One shaft of a motorized conveyor roller slides inward 13 mm, so that the roller fits between bolted rails. Design the still bush that guides this steel hexagon, 11.1 mm across flats. Zero is the bearings' outer face, inward positive.

- Two 6902 bearings, 15 mm bore, inner rings 19.2 mm across: 0 to 14 mm. Their housing turns; its opening is 24.5 mm from -2.75 to 0 mm.
- Rail face: -7 to -8 mm, as the roller has 1 mm of play between the rails.
- The shaft's 14 mm flange rests on the bush at 21 mm, pushed by a 10 N spring.
- A spring cup of 15.3 mm bore starts at 14.3 mm. Its two opposite windows, 5.3 mm wide, span 17 to 21 mm and need something to hook on. The cup goes on last, and the tabs that hold its windows spring outward.

The shaft goes in after the bush. A thin 15 mm spanner must turn the hexagon to its hole. Load 350 N; much dust; 100,000 a year.

Acetal slides on steel without grease, which would collect dust here, and it is springy enough for snap fingers. The bush is injection moulded.

The hexagonal hole is 11.4 mm, 0.3 mm over the shaft. The sleeve, 15 mm outside, ends at 15 mm, just past the bearings that back it: 350 N / (15 × 14 mm) = 1.7 MPa on average. But the rail holds the shaft up to 8 mm outside the bearings, so the outer one takes 350 N × 18.5 / 7 = 925 N and presses the sleeve with 925 N / (15 × 7 mm) = 8.8 MPa. Acetal, which yields at some 60 MPa, bears that.

Only two fingers reach on to 21 mm. Each is 5 mm wide, with a 0.8 mm barb that passes the bearings and then hooks the cup's window. Slits 12 mm long let them bend; with 8 mm from root to barb the strain is 1.5 × 1.8 × 0.8 / 8² = 3.4%. The shaft then fills the hole, so the barbs cannot let go.

Outside, a 23.5 mm flange leaves 0.5 mm in the housing's opening to keep dust out. The 18 mm step behind it touches the inner ring alone. The outer collar has two flats 15 mm apart for the spanner.

The part in build123d (millimetres):

```python
"""Bush. Its sleeve carries the shaft where the bearings back it; only the two fingers reach further."""

from build123d import *

FLANGE_T = 2.75
SHOULDER = 7  # beyond each tube end: 888 overall, 1 under the width between the rails
HEX = 11.1  # 7/16 in hex roller shaft, for rail holes of 11.3 to 11.8
PLAY = 0.3
EDGE = 0.5
MAIN_BORE = 15
MAIN_W = 7
PAIR = 2 * MAIN_W
BUSH_L, BUSH_HEX, SHIELD_D, COLLAR_D, COLLAR_FLATS = 21, HEX + PLAY, 23.5, 18, 15
FINGER_W, FINGER_L, SLIT, BARB, BARB_Z = 5, 12, 1.2, 0.8, 17
BOSS_D = 19
WEB = 2
BASE = (Align.CENTER, Align.CENTER, Align.MIN)


def half_section(*points):
    """A profile of (radius, z) points, to revolve."""
    with BuildSketch(Plane.XZ) as profile:
        with BuildLine():
            Polyline(*points, close=True)
        make_face()
    return profile.sketch


def hexagon(across, z=0, spin=0):
    with BuildSketch(Plane.XY.offset(z)) as outline:
        RegularPolygon(across / 2, 6, major_radius=False, rotation=spin)
    return outline.sketch


seat, back, end = MAIN_BORE / 2, WEB - FLANGE_T, PAIR + 1
with BuildPart() as bush:
    revolve(half_section(
        (0, end), (seat, end), (seat, BARB_Z), (seat + BARB, BARB_Z), (seat + BARB, BARB_Z + 1), (seat - EDGE, BUSH_L), (0, BUSH_L)), Axis.Z)
    Box(FINGER_W, SHIELD_D, BUSH_L, align=BASE, mode=Mode.INTERSECT)
    revolve(half_section(
        (0, -SHOULDER), (COLLAR_D / 2, -SHOULDER), (COLLAR_D / 2, -FLANGE_T), (SHIELD_D / 2, -FLANGE_T), (SHIELD_D / 2, back),
        (BOSS_D / 2 - EDGE, back), (BOSS_D / 2 - EDGE, 0), (seat, 0), (seat, end), (0, end)), Axis.Z)
    with BuildSketch(Plane.XY.offset(-SHOULDER)):  # a thin spanner turns the shaft to its hole in the rail
        Circle(SHIELD_D / 2)
        Rectangle(2 * SHIELD_D, COLLAR_FLATS, mode=Mode.SUBTRACT)
    extrude(amount=SHOULDER - FLANGE_T, mode=Mode.SUBTRACT)
    extrude(hexagon(BUSH_HEX, -SHOULDER), SHOULDER + BUSH_L, mode=Mode.SUBTRACT)
    with BuildSketch(Plane.XY.offset(BUSH_L)):
        with GridLocations(FINGER_W + SLIT, 0, 2, 1):
            Rectangle(SLIT, SHIELD_D)
    extrude(amount=-FINGER_L, mode=Mode.SUBTRACT)

result = bush.part
```
